- Eight of these stand round a microplate on a shelf and set its place.
- Datum: the shelf's top face, on the stud's axis.
- Shelf: aluminium, 3 mm thick, with a reamed 4.00 mm through hole for each stud. Nothing may stand out underneath.
- Plate: stands flat on the shelf. Its nominal edge is 3.4 mm from the stud's axis, and it needs 0.4 mm of clearance there.
- A gloved hand sets the plate down up to 1 mm off its place, and it should slide home by itself.
- Side load: a few newtons from the hand. Splashes of buffer.
- The studs must not come loose when the shelf is washed.
- 8,000 a year.

At 8,000 a year this should come off the lathe in one chucking, with no second operation and no screw to fit. I turn it from 6061, the shelf's own kind of metal, and anodise it against buffer.

The head is 6 mm across, which leaves the plate its 0.4 mm. It stands only 1.5 mm high. The top 1 mm is a cone that takes 0.7 mm off the radius, so with the clearance a plate may land 1.1 mm off and still slide in. The lowest 0.5 mm is upright and sets the plate.

The shank is pressed into the 4.00 mm hole, and the head's underside stops it at the right depth. It is 4.02 to 4.03 mm in diameter, measured over the anodising, and drawn at 4.025 mm; it takes some hundreds of newtons to push out. A shank of 4.06 mm would be too tight: 0.06 mm is two to three times a usual press fit at this size, and would strain the shelf far past yield round the hole and scrape the anodising.

The shank is 2.8 mm long, with a 0.3 mm chamfer to start it straight. 3 mm sheet can come 0.1 mm thin, and a shank of the full 3 mm would then stand out underneath by as much; this one still ends 0.1 mm inside.

The part in FreeCAD (millimetres):

```python
"""Locating stud."""

import FreeCAD as App
import Part
from FreeCAD import Vector

SHELF_T = 3
STUD_D, STUD_H, STUD_SHANK, STUD_LEAD = 6, 1.5, 4, (0.7, 1)  # the lead-in, across and down, takes a plate that is 1 off
STUD_TIGHT, STUD_SHORT, BREAK = 0.025, 0.2, 0.3  # the press fit, over the anodising, and what keeps the shank inside a thin sheet

head = Part.makeCylinder(STUD_D / 2, STUD_H - STUD_LEAD[1])
lead = Part.makeCone(STUD_D / 2, STUD_D / 2 - STUD_LEAD[0], STUD_LEAD[1], Vector(0, 0, STUD_H - STUD_LEAD[1]))

shank_h = SHELF_T - STUD_SHORT
shank = Part.makeCylinder((STUD_SHANK + STUD_TIGHT) / 2, shank_h, Vector(0, 0, -shank_h))
shank = shank.makeChamfer(BREAK, [e for e in shank.Edges if e.BoundBox.ZMax < -shank_h + 0.01])

result = head.multiFuse([lead, shank]).removeSplitter()
Part.show(result)
```
